An infrared emitter and receiver sit side by side on an upright board behind a dark window. Light that leaks across inside the toy looks like an obstacle, and this part has to stop it. Distances are forward from the board's face; z is above the floor.

1. Both devices are 3 mm across and 5.3 mm long, with a flange 3.8 mm across and 1 mm thick at the board. Their axes are at x ±3.2, z 25.7.
2. The window's inner face is 9.6 mm ahead at z 23.5. Above that it curves back as a quarter ellipse, 34.8 long and 19.3 high, and it falls back 0.4 mm by x ±5.7. Don't touch it.
3. The shell behind the window has an opening 12.8 mm wide, up to z 29.
4. The board is 19 mm wide, with its lower edge at z 22. It drops into upright slots that leave 1.25 mm in front of it.
5. Quantity: 200,000 a year.

Light crosses in two places: between the devices, and off the inside of the window. So each device gets its own tube, running nearly to the window. The tips are trimmed to the window's curve with a gap of 0.25 mm; a square-cut tube would stand more than a millimetre off at its bottom edge and leak there.

The tubes are about 5 mm across, which keeps both within the 12.8 mm opening. A short web joins them and stops them bending. Their bores start at 3.1 mm and widen slightly forward, so the core pins draw out.

At the back, a plate of 19 × 6.8 × 1.2 mm drops into the same slots as the board, so it needs no fastener. Seats 4 mm across and 1.05 mm deep take the flanges and let the plate lie flat on the board.

Black ABS blocks the light, provided that its pigment is opaque at 940 nm. Injection moulding gives tubes, plate and seats in one piece, parted at the back.

CAD program (build123d, mm):

```python
"""Baffle. The part's z runs forward from the board's face, and its y up from the board's lower edge, 22 above the floor. The visor is the dark window."""

import functools
import math
from bisect import bisect
from itertools import accumulate
from build123d import *

MIDDLE = dict(nose=-56, rear=18, belly=3, roof=44, brow=36, chin=22.5, rump=21.5)
FLANK = dict(nose=-41.3, rear=6.5, belly=11.3, roof=32.6, brow=11, chin=12.5, rump=10)
FLANK_X, BULGE_X = 20.3, 21.3  # the flat flank, and how far the rounding would reach without it
FULL_ACROSS, FULL_CHIN = 2.5, 2.4  # 2 is an ellipse, more is fuller
SEAM_Z = 23.5  # the shells meet at the widest line
DRAFT = 0.6
VISOR_T = 1.2
BOARD_T = 1
SENSOR_Y = -44.2
SENSOR_Z = 22
SENSOR_W = 19
EYE_X = 3.2
EYE_Z = 25.7
BAFFLE_T, BAFFLE_H, BAFFLE_R, BAFFLE_GAP = 1.2, 6.8, 2.5, 0.25  # its tubes end so far from the visor
UP = (Align.CENTER, Align.CENTER, Align.MIN)


def sin(degrees):
    return math.sin(math.radians(degrees))


def cos(degrees):
    return math.cos(math.radians(degrees))


def level(z):
    return Plane.XY.offset(z)


SENSOR = Plane((0, SENSOR_Y, SENSOR_Z), x_dir=(1, 0, 0), z_dir=(0, -1, 0))


def side_outline(x, nose, rear, belly, roof, brow, chin, rump):
    """The closed outline at x: four quarter curves that meet at the seam, with a straight roof and belly between."""
    def quarter(y, length, z, full):
        return [Vector(x, y + length * (1 - abs(cos(a)) ** (2 / full)), SEAM_Z + (z - SEAM_Z) * sin(a) ** (2 / full)) for a in range(91)]

    def spaced(fine):
        run = [0, *accumulate((b - a).length for a, b in zip(fine, fine[1:]))]
        spots = [(bisect(run, s := run[-1] * k / 16) - 1, s) for k in range(16)]
        return [fine[i] + (fine[i + 1] - fine[i]) * ((s - run[i]) / (run[i + 1] - run[i])) for i, s in spots]

    points = spaced(quarter(nose, brow, roof, 2) + quarter(rear, -rump, roof, 2)[::-1])
    points += spaced(quarter(rear, -rump, belly, 2) + quarter(nose, chin, belly, FULL_CHIN)[::-1])
    return Wire([Edge.make_spline(points[23:] + points[:23], periodic=True, parameters=list(range(33)))])


@functools.cache
def skin(inset=0.0):
    """The body as one solid, or the same so much further in."""
    inward = dict(nose=1, rear=-1, belly=1, roof=-1, brow=-1, chin=-1, rump=-1)
    reach, flat = BULGE_X - inset, FLANK_X - inset
    fall = lambda x: (1 - abs(x / reach) ** FULL_ACROSS) ** (1 / FULL_ACROSS)
    sections = []
    for k in range(-8, 9):
        x = flat * sin(k * 9) / sin(72)
        share = (fall(x) - fall(flat)) / (1 - fall(flat))
        sizes = {name: (FLANK[name] + way * inset / 4) * (1 - share) + (MIDDLE[name] + way * inset) * share for name, way in inward.items()}
        sections.append(side_outline(x, **sizes))
    return Solid.make_loft(sections)


def rib(x, y, tip, root):
    """A box of that plan at its tip that thickens toward its root, for draft."""
    with BuildPart() as part:
        for z in (tip, root):
            more = 2 * abs(z - tip) * math.tan(math.radians(DRAFT))
            with BuildSketch(level(z)), Locations((sum(x) / 2, sum(y) / 2)):
                Rectangle(abs(x[1] - x[0]) + more, abs(y[1] - y[0]) + more)
        loft(ruled=True)
    return part.part


def post(at, radius, tip, root, draft=DRAFT):
    """A round boss or core pin along z, of that radius at its tip."""
    wide = radius + abs(root - tip) * math.tan(math.radians(draft))
    return Solid.make_cone(radius, wide, abs(root - tip), Plane((*at, tip), z_dir=(0, 0, root - tip)))


@functools.cache
def make_baffle():
    """Two tubes reach up to the visor, so that no light gets from the emitter to the receiver inside the car."""
    eyes, reach = [(side * EYE_X, EYE_Z - SENSOR_Z) for side in (1, -1)], 10
    with BuildPart() as part:
        add([post(at, BAFFLE_R, reach, BAFFLE_T / 2) for at in eyes])
        add(rib((-0.9, 0.9), (eyes[0][1] - 1.3, eyes[0][1] + 1.3), reach, BAFFLE_T / 2))
        add(SENSOR.offset(BOARD_T).to_local_coords(skin(VISOR_T + BAFFLE_GAP)), mode=Mode.INTERSECT)
        Box(SENSOR_W, BAFFLE_H, BAFFLE_T, align=(Align.CENTER, Align.MIN, Align.MIN))
        add([post(at, 1.55, 0, reach + 1) for at in eyes], mode=Mode.SUBTRACT)
        with Locations(*eyes):
            Cylinder(2, 1.05, align=UP, mode=Mode.SUBTRACT)
    return part.part


result = make_baffle()
```
